A slewing robot of 820 kg stands on a concrete floor, and this part ties its base to it.

- Datum: slew axis and floor.
- A drum, Ø640 outside with a 10 mm wall, stands on the part and is joined to it all round.
- Four ribs, 15 thick, run outward from the drum at the part's corners, to 405 from the axis.
- Sockets and an air inlet on the drum need free access from 65° to 115°, measured from the middle of one side.
- A turning skirt, Ø700, hangs 300 above the floor. A whole anchor needs 170 of headroom.
- Loads: 8.5 kN down, 5.5 kN m of tilt in any direction and up to 11 in a brake stop, 2.6 kN m of twist.
- The floor is uneven, and the axis must be set upright.
- Room: 750 × 900.
- 120 a year, dry and dusty hall.

The part has to spread the tilt to the anchors and let the machine be levelled. It is a 670 mm square of S235, 25 mm thick, cut by laser, then drilled and tapped; the paint comes with the base.

Twelve Ø22 holes take anchor screws with a 20 mm shank, four along each side at 305 mm from the axis. The lever from one row to the opposite edge is 305 + 335 = 640 mm, so 11 kN m pulls 17 kN on a row, about 4.3 kN an anchor. The anchors nearest the drum leave 19 mm between hole and wall. None lies between 65° and 115°, so the sockets stay free.

Eight M12 threads between the anchors take levelling screws. These only set the axis upright. If the plate stood on their tips alone, a brake stop would put (11 − 8.5 × 0.305) / 0.61 + 8.5 = 22 kN on the two outermost screws of one side, 11 kN each or about 100 N/mm² under a 12 mm tip, and concrete crushes at far less. So the gap under the plate is packed with non-shrink grout out to the edge, on which the lever above rests, and once it has set, the levelling screws, greased beforehand, are backed off and the anchors tightened. The corners are cut off by 18 mm. A Ø460 opening inside the drum takes out 33 kg and leaves 80 mm of plate inside the drum's wall.

The model, in OpenSCAD:

```openscad
// Floor plate.

$fn = 96;
eps = 0.01;

CLEAR_M20 = 22;

// The points, repeated in all four quarter turns.
function quartered(points) =
    [for (p = points) let (x = p[0], y = p[1]) each [[x, y], [-y, x], [-x, -y], [y, -x]]];

FLOOR = 670;
FLOOR_T = 25;
FLOOR_CORNER = 18;
FLOOR_HOLE = 460;
ANCHORS = quartered([[305, 305], [305, 172], [172, 305]]);  // M20
LEVELLERS = quartered([[305, 232], [232, 305]]);  // M12

// Upright cylinders between two heights.
module rods(z0, z1, points, d) {
    for (p = points)
        translate([p[0], p[1], z0])
            cylinder(d = d, h = z1 - z0);
}

// Square with chamfered corners.
module outline() {
    hull() {
        square([FLOOR, FLOOR - 2 * FLOOR_CORNER], center = true);
        square([FLOOR - 2 * FLOOR_CORNER, FLOOR], center = true);
    }
}

difference() {
    linear_extrude(FLOOR_T)
        difference() {
            outline();
            circle(d = FLOOR_HOLE, $fn = 360);
        }
    rods(-eps, FLOOR_T + eps, ANCHORS, CLEAR_M20);
    rods(-eps, FLOOR_T + eps, LEVELLERS, 12);
}
```
